Four short columns hold a crate deck above a robot's chassis. Below each is a 10 mm plate with two 9 mm holes, 30 mm apart along the rail. Above, 63 mm over the plate, runs the underside of a rail 30 mm wide, with a slot for M6 nuts along its middle. The deck carries 500 kg; on uneven ground two columns may take it all, so 2.5 kN each. Braking adds about 190 N along the rail. The whole deck is put together on a table and then lowered onto the plates, and must come off again for service. It stands in the open. Build rate: 120 columns a year.

At 63 mm long and 2.5 kN, strength is no issue: the section has about 720 mm² of metal, so the stress is near 3.5 MPa. What matters is joining it at both ends without welding.

A piece of 30 × 60 mm slotted 6063-T6 profile does this with hardly any work. It is sawn to length, with its long side along the rail to resist braking. Its two hollow cores are 30 mm apart, as the plate's holes are. They are tapped M8, 20 mm deep, at the foot only, so two screws from below fix the deck after it is lowered.

At the top the cores stay plain, since the rail covers them. The slots in the two narrow faces line up with the rail's own slot, and corner brackets with M6 slot nuts join them there. The deck can therefore be squared before anything is tightened.

The model, in FreeCAD:

```python
"""Post."""

import FreeCAD as App
import Part
from FreeCAD import Vector

profile_w, profile_h = 30, 60
slot_pitch = 30
core_d = 6.8
hollow_shape = [(3.9, 9), (8.4, 4.5), (12.8, 4.5)]
slot_shape = [(4.1, 0), (4.1, 2.2), (8.25, 2.2), (8.25, 4.6), (3.9, 9)]  # half width, depth
rail_top = 615
rail_under = rail_top - profile_h
frame_top = 492
post_length = rail_under - frame_top
post_thread = 20


def outline(points):
    """A closed outline."""
    corners = [Vector(x, y, 0) for x, y in points]
    return Part.Face(Part.makePolygon(corners + corners[:1]))


def flipped(points):
    return [(-x, y) for x, y in reversed(points)]


def both_sides(half):
    """The right half of an outline, and its mirror image."""
    return half + flipped([p for p in half if p[0]])


def holes(points, diameter, depth):
    return [Part.makeCylinder(diameter / 2, depth, Vector(x, y, 0)) for x, y in points]


def profile_hollow():
    return outline(both_sides([(x, s * y) for s in (-1, 1) for x, y in hollow_shape[::-s]]))


def profile(length):
    """30 x 60 profile with six 8 mm slots and two cores."""
    bar = Part.makeBox(profile_w, profile_h, length, Vector(-profile_w / 2, -profile_h / 2, 0))
    bar = bar.makeFillet(2, [e for e in bar.Edges if e.BoundBox.ZLength > length / 2])
    slot = outline(both_sides([(w, -depth) for w, depth in slot_shape])).extrude(Vector(0, 0, length))
    places = [(0, s * profile_h / 2, 90 - s * 90) for s in (-1, 1)]
    places += [(sx * profile_w / 2, sy * slot_pitch / 2, -sx * 90) for sx in (-1, 1) for sy in (-1, 1)]
    for x, y, angle in places:
        bar = bar.cut(slot.rotated(Vector(0, 0, 0), Vector(0, 0, 1), angle).translated(Vector(x, y, 0)))
    bar = bar.cut(holes(cores, core_d, length))
    return bar.cut(profile_hollow().extrude(Vector(0, 0, length)))


cores = [(0, s * slot_pitch / 2) for s in (-1, 1)]
length = post_length

bar = profile(length)
result = bar.cut(holes(cores, 8, post_thread))
Part.show(result)
```
